- Carries the moving end of a cable chain on the back of a robot's travelling tower.
- Datum: the tower's flat back, at the height of the chain end's underside; x = 0 at the chain end's screws, positive to the right seen from the robot's front.
- The chain end takes two M3 screws, 15 and 27 mm behind the tower. Its near side is 5 mm from the tower, and the chain leads off toward −x.
- A cable clamp, 10 × 30 mm, sits beside it: M3 screws at x = 13 mm, 10 and 32 mm behind the tower.
- The tower offers M4 threads at x = −1 and 22 mm, 18 mm above the datum.
- Chain and cables weigh and drag with up to 10 N, at each run of the tower.
- 60 a year.

A shelf and an upright make an L, which is one bend in a laser-cut blank. The upright goes up beside the chain, because the tower's threads are above the shelf.

That leaves 5 mm between tower and chain. With 2 mm steel and button heads 2.2 mm high, 0.8 mm stays free, so I go no thicker. It is still strong: 10 N in the chain's middle, 19 mm from the upright, bends the 38 mm wide shelf with 190 / 25 = 8 MPa.

The shelf is 37 mm deep, enough for the clamp's far screw with 5 mm of edge. Four 3.4 mm holes take the screws of chain and clamp, so both sit on one piece and the cables are gripped right behind the chain. Two 4.5 mm holes in the upright meet the tower's threads. Tumbling takes the sharp edges off near the cables, and powder coating follows.

CAD program (CadQuery, mm):

```python
"""Chain bracket, drawn where it sits on the tower: x to the right, y to the rear, z up. The brief's datum lies at x = -53, y = 88, z = 36.14."""

from math import radians, sin
import cadquery as cq

SIDES = (-1, 1)
CLEAR = {2: 2.4, 2.5: 2.9, 3: 3.4, 4: 4.5, 5: 5.5}
FOOT_H, SKIRT_H = 12, 127
DECK_T = 10
DECK_Z = FOOT_H + SKIRT_H
TOP = DECK_Z + DECK_T
RAIL_Y = 231
SHAFT_Z = 165
BLOCK_HIGH = 13
TOWER_X = -213
LINK_PITCH = 21
LINK_H = 20
LINK_W = 32
CHAIN_X = 92
CHAIN_Y = 340
LINK_TURN = 30
LOWER_LINKS = 21
UPPER_LINKS = 3
SADDLE_X = 33
SADDLE_SCREW = 11
CHAIN_END_SCREWS = [(20, s * 6) for s in SIDES]
CHAIN_RISE = LINK_PITCH / sin(radians(LINK_TURN / 2))
CHAIN_END = (CHAIN_X - (LOWER_LINKS - UPPER_LINKS) * LINK_PITCH, CHAIN_Y, TOP + LINK_H / 2 + CHAIN_RISE)
FOOT_T = 10
CARRIAGE_T = 6
TOWER_Z = SHAFT_Z + BLOCK_HIGH + CARRIAGE_T + FOOT_T
COVER_REAR = 88
BRACKET_X, BRACKET_T, BRACKET_H, BRACKET_SCREWS, BRACKET_SCREW_Z = (-63, -25), 2, 28, (-54, -31), 54

SHELF_AT = (CHAIN_END[0] - TOWER_X, CHAIN_Y - RAIL_Y, CHAIN_END[2] - LINK_H / 2 - TOWER_Z)
SADDLE_SCREWS = [(SADDLE_X, s * SADDLE_SCREW) for s in SIDES]

x, y, top = SHELF_AT
rear = y + LINK_W / 2
inner_bend = (sum(BRACKET_X) / 2, COVER_REAR + BRACKET_T, top)

bracket = (
    cq.Workplane("YZ", origin=(BRACKET_X[0], 0, 0))
    .polyline([
        (COVER_REAR, top - BRACKET_T),
        (rear, top - BRACKET_T),
        (rear, top),
        (COVER_REAR + BRACKET_T, top),
        (COVER_REAR + BRACKET_T, top + BRACKET_H),
        (COVER_REAR, top + BRACKET_H),
    ])
    .close()
    .extrude(BRACKET_X[1] - BRACKET_X[0])
    .edges("|X and <Y and <Z")
    .fillet(2 * BRACKET_T)
    .edges("|X")
    .edges(cq.selectors.NearestToPointSelector(inner_bend))
    .fillet(BRACKET_T)
)

cover_holes = (
    cq.Workplane("XZ", origin=(0, COVER_REAR, 0))
    .pushPoints([(sx, BRACKET_SCREW_Z) for sx in BRACKET_SCREWS])
    .circle(CLEAR[4] / 2)
    .extrude(-BRACKET_T)
)
shelf_holes = (
    cq.Workplane("XY", origin=SHELF_AT)
    .pushPoints(CHAIN_END_SCREWS + SADDLE_SCREWS)
    .circle(CLEAR[3] / 2)
    .extrude(-BRACKET_T)
)

result = bracket.cut(cover_holes).cut(shelf_holes)
```
